- A shelf for the flight controller in the middle of a quadcopter, 20 mm above a power board that carries 50 V.
- Datum: the board's centre. Four M3 screws come down through the tray and through spacers at (±24, ±24) mm.
- The controller is 53 x 40 x 15 mm and weighs 56 g. It sticks on a foam pad of 36 x 26 mm, centred. Its gyros must move with the frame.
- On the diagonals, power plugs rise past the tray's level, their nearest faces 46.9 mm from the centre. To left and right are plugs that end 3 mm below it, their nearest faces at 41.4 mm; their leads go up past the tray.
- Damp air, vibration from the rotors.
- One per aircraft, 3,000 a year.

Live sockets lie just below and beside the tray, so it should not conduct. Metal would be stiffer, but a slipped lead or a loose screw could then short the battery through it. I use 2 mm phenolic laminate, routed and drilled. A laser would char its edges and holes, and the char conducts.

The load is half a newton and the screws are only 48 mm apart, so a flat sheet is stiff enough to keep the gyros with the frame. It needs no ribs or folded edges.

The tray is 58 mm square. That puts 5 mm between each screw's centre and the edge, and supports the whole controller. The corners are rounded to 5 mm and end about 39 mm from the centre, so 8 mm is left to the plugs on the diagonals for fingers and leads. The four holes are 3.4 mm, for M3 with play. The pad needs only the plain surface.

CAD program (build123d, mm):

```python
"""Controller tray. Its underside is z = 0, 20 mm above the board's top; x and y are from the board's centre."""

from build123d import *

CLEAR = {3: 3.4, 4: 4.5, 5: 5.5, 6: 6.6}  # clearance holes
BOARD_SCREWS = 48
TRAY_W = 58
TRAY_T = 2
BOARD_HOLES = [(x * BOARD_SCREWS / 2, y * BOARD_SCREWS / 2) for x in (-1, 1) for y in (-1, 1)]

with BuildPart() as part:
    with BuildSketch():
        RectangleRounded(TRAY_W, TRAY_W, 5)
        with Locations(*BOARD_HOLES):
            Circle(CLEAR[3] / 2, mode=Mode.SUBTRACT)
    extrude(amount=TRAY_T)

result = part.part
```
